- One of two equal scoops of a helical drag rotor on an upright axis. 4,000 a year.
- Eight M6 studs hold it, at four levels 321 mm apart, turned 0, 44, 93 and 145° from the lowest. At each level, on the blade's outside:
  - outer edge: radius 259, angle 0°, z 0; stud heading −16°, rising 10.5°
  - inner edge: radius 69, angle 207°, z −8; heading 164°, rising 7.5°
- Pads bonded inside at the studs take up to 3.5° between blade and stud.
- Area wanted: about 0.55 m² for the pair, seen from the side.
- Everything stays within 325 of the axis. A flange on the rod lies 64 below the lowest level. On it stand four M8 bolt heads, 7.3 high with their washers, on a radius of 50 at 3, 93, 183 and 273°, and a hub 68 across and 26 high.
- An arm at each level carries the studs. Its hub reaches 42 from the axis toward that level's 0 and 180°, from 27 below the level to 5 above.
- Loads: storm, 1,200 N on the pair, standing; 720 rpm, running. Outdoors.

A twisted scoop usually means a mould or a press tool. I avoid both by letting a straight line run through every point of the surface, with one tangent plane all along each line: then it rolls up from a flat blank without stretching. The price is that the sheet can't meet every stud squarely. At the inner edge it is up to about 3.3° off, which the pads take up.

The sheet is 5052-H32, 1.2 mm thick, laser cut, rolled along its straight lines, drilled in a jig with eight 6.6 mm holes and powder coated. I estimate up to 130 MPa beside the pads, against a yield of 160 or more. That is the tightest margin here and has to be tested.

The blade runs from 57 mm below the lowest level to 36 above the top one, 1,056 mm in all, which gives the area and clears the flange by 7 mm. All four corners are rounded, over 42 to 62 mm. The bottom inner one has to be: left square, it would strike a bolt head on the flange, which stands 0.3 mm higher than the blade's lower edge. Rounded, it clears that head by about 12 mm. Just above, the inner edge passes the lowest arm's hub by only about 2 mm, which the rolling has to keep.

The model, in FreeCAD:

```python
"""Blade."""

import math
import FreeCAD as App
import Part
from FreeCAD import Vector

ARM_PITCH = 321
ARM_TURNS = (0, 44, 93, 145)
TIP_STUD = (259, 0, 0, 10.5)  # radius, angle and z of its place on the blade's outside, and the rise of its axis
HUB_STUD = (69, 207, -8, 7.5)
STUD_D = 6
BLADE_T, BLADE_BELOW, BLADE_ABOVE = 1.2, 57, 36
INNER_EDGE = ((167, 6, 43), (165, 6.5, 28), (164, 7.5, 19), (164, 9.5, 32))  # the top corner curls evenly
OUTER_EDGE = ((-16, 10, 8), (-16, 10.5, 8), (-16, 10.5, 10), (-16, 10.5, 6))
BLADE_CORNERS = (46, 42, 44, 62)  # length of each rounding: bottom inner and outer, top inner and outer
CORNER_RUN_OUT = 0.3 * BLADE_T  # each rounding leaves the sheet so far beyond its edges
CLEARANCE = {4: 4.5, 5: 5.5, 6: 6.6, 8: 9, 12: 13.5}  # ISO 273
LEVELS = range(len(ARM_TURNS))
ARM_SPAN = ARM_PITCH * LEVELS[-1]


def polar(radius, angle, z=0):
    return Vector(radius * math.cos(math.radians(angle)), radius * math.sin(math.radians(angle)), z)


def heading(angle, rise=0):
    return polar(math.cos(math.radians(rise)), angle, math.sin(math.radians(rise)))


def hermite(t, first, second):
    """Value and rate at t of the cubic between two knots (t, value, rate)."""
    (t0, v0, r0), (t1, v1, r1) = first, second
    span, s = t1 - t0, t - t0
    mean = (v1 - v0) / span
    a, b = (3 * mean - 2 * r0 - r1) / span, (r0 + r1 - 2 * mean) / span**2
    return v0 + s * (r0 + s * (a + s * b)), r0 + s * (2 * a + 3 * s * b)


def blade_lines():
    """The sheet's straight lines through its eight studs: their headings; then, as knots, how far the sheet's
    tangent plane stands from the axis at the lowest arm, and how far it leans in for each millimetre of height."""
    studs = [(math.radians(ARM_TURNS[k] + way + lap), math.tan(math.radians(rise)), radius, math.radians(angle - way), ARM_PITCH * k + z)
             for (radius, angle, z, _), rows, lap in ((HUB_STUD, INNER_EDGE, -360), (TIP_STUD, OUTER_EDGE, 0))
             for k, (way, rise, _) in enumerate(rows)]
    reaches, leans = [], []
    for k, (t, lean, radius, aside, z) in enumerate(studs):
        before, after = studs[max(k - 1, 0)], studs[min(k + 1, len(studs) - 1)]
        rate = (after[1] - before[1]) / (after[0] - before[0])
        reaches.append((t, radius * math.cos(aside) + z * lean, radius * math.sin(aside) + z * rate))
        leans.append((t, lean, rate))
    return [t for t, *_ in studs], reaches, leans


BLADE_LINES = blade_lines()


def blade_point(way, z, depth=0):
    """The point at height z over the lowest arm where the blade's outside has the heading way; or so deep in the sheet."""
    headings, reaches, leans = BLADE_LINES
    t = math.radians(way)
    k = min(max(sum(h <= t for h in headings), 1), len(headings) - 1)
    (reach, reach_rate), (lean, lean_rate) = hermite(t, *reaches[k - 1:k + 1]), hermite(t, *leans[k - 1:k + 1])
    return polar(reach - z * lean - depth * math.hypot(1, lean), way, z) + polar(reach_rate - z * lean_rate, way + 90)


def blade_edges(z):
    """The headings of the inner and the outer edge at height z, on a smooth curve through those at the arms."""
    shares = [math.prod((z / ARM_PITCH - j) / (k - j) for j in LEVELS if j != k) for k in LEVELS]
    return [sum(share * (turn + way + side * curl) for share, turn, (way, _, curl) in zip(shares, ARM_TURNS, rows)) + lap
            for rows, side, lap in ((INNER_EDGE, -1, -360), (OUTER_EDGE, 1, 0))]


def blade_section(z, steps=36):
    """The level cut through the blade at height z. Its points lie closer together where it curls more."""
    start, end = blade_edges(z)
    fine = [start + (end - start) * k / 200 for k in range(201)]
    line = [blade_point(way, z) for way in fine]
    run = [0]
    for a, b in zip(line, line[1:]):
        run.append(run[-1] + (b - a).Length + 1)
    ways = []
    for k in range(steps):
        s = run[-1] * k / steps
        i = sum(r <= s for r in run) - 1
        ways.append(fine[i] + (fine[i + 1] - fine[i]) * (s - run[i]) / (run[i + 1] - run[i]))
    ways.append(end)
    outside, inside = ([blade_point(way, z, depth) for way in ways] for depth in (0, BLADE_T))
    faces = []
    for points in (outside, inside[::-1]):
        curve = Part.BSplineCurve()
        curve.interpolate(Points=points, Parameters=[float(k) for k in range(steps + 1)])
        faces.append(curve.toShape())
    return Part.Wire([faces[0], Part.makeLine(outside[-1], inside[-1]), faces[1], Part.makeLine(inside[0], outside[0])])


def blade_fixings():
    """For each of a blade's eight holes: its centre on the sheet's outside, and the direction square to the sheet."""
    return [(polar(radius, angle + ARM_TURNS[k], z + ARM_PITCH * k), heading(way + ARM_TURNS[k], rise))
            for (radius, angle, z, _), rows in ((HUB_STUD, INNER_EDGE), (TIP_STUD, OUTER_EDGE))
            for k, (way, rise, _) in enumerate(rows)]


def blade_corner(z, edge, size):
    """The scrap that rounds the corner of the inner (0) or outer (1) edge at height z, so far along both of its sides;
    and the direction square to it."""
    way, side_z = blade_edges(z)[edge], z - math.copysign(size, z)
    tip, side = blade_point(way, z), blade_point(blade_edges(side_z)[edge], side_z)
    curl = next(c for c in range(0, 90 - 180 * edge, 1 - 2 * edge) if (blade_point(way + c, z) - tip).Length > size)
    normal = heading(way + curl / 4, (HUB_STUD, TIP_STUD)[edge][3])
    a, b = (v - normal * v.dot(normal) for v in (blade_point(way + curl, z) - tip, side - tip))
    opening = a.getAngle(b)
    run_out = CORNER_RUN_OUT / math.sin(opening)
    first, last = tip + a - b * (run_out / b.Length), tip + b - a * (run_out / a.Length)
    arc = Part.BezierCurve()
    arc.setPoles([first, tip, last])
    arc.setWeight(2, math.sin(opening / 2))
    outline = Part.makePolygon([last, tip + b - a * 0.5, tip - (a + b) * 0.5, tip + a - b * 0.5, first])
    return Part.Face(Part.Wire([arc.toShape()] + outline.Edges)), normal


sections = 25

bottom, top = -BLADE_BELOW, ARM_SPAN + BLADE_ABOVE
shares = [(1 - math.cos(math.pi * k / (sections - 1))) / 2 for k in range(sections)]  # closer together toward both ends
blade = Part.makeLoft([blade_section(bottom + (top - bottom) * share) for share in shares], True, False, False, 8)
for z, edge, size in zip((bottom, bottom, top, top), (0, 1, 0, 1), BLADE_CORNERS):
    scrap, normal = blade_corner(z, edge, size)
    blade = blade.cut([scrap.extrude(normal * 15), scrap.extrude(normal * -15)])
blade = blade.cut([Part.makeCylinder(CLEARANCE[STUD_D] / 2, 4 * BLADE_T, centre - normal * (2 * BLADE_T), normal)
                   for centre, normal in blade_fixings()])

result = blade
Part.show(result)
```
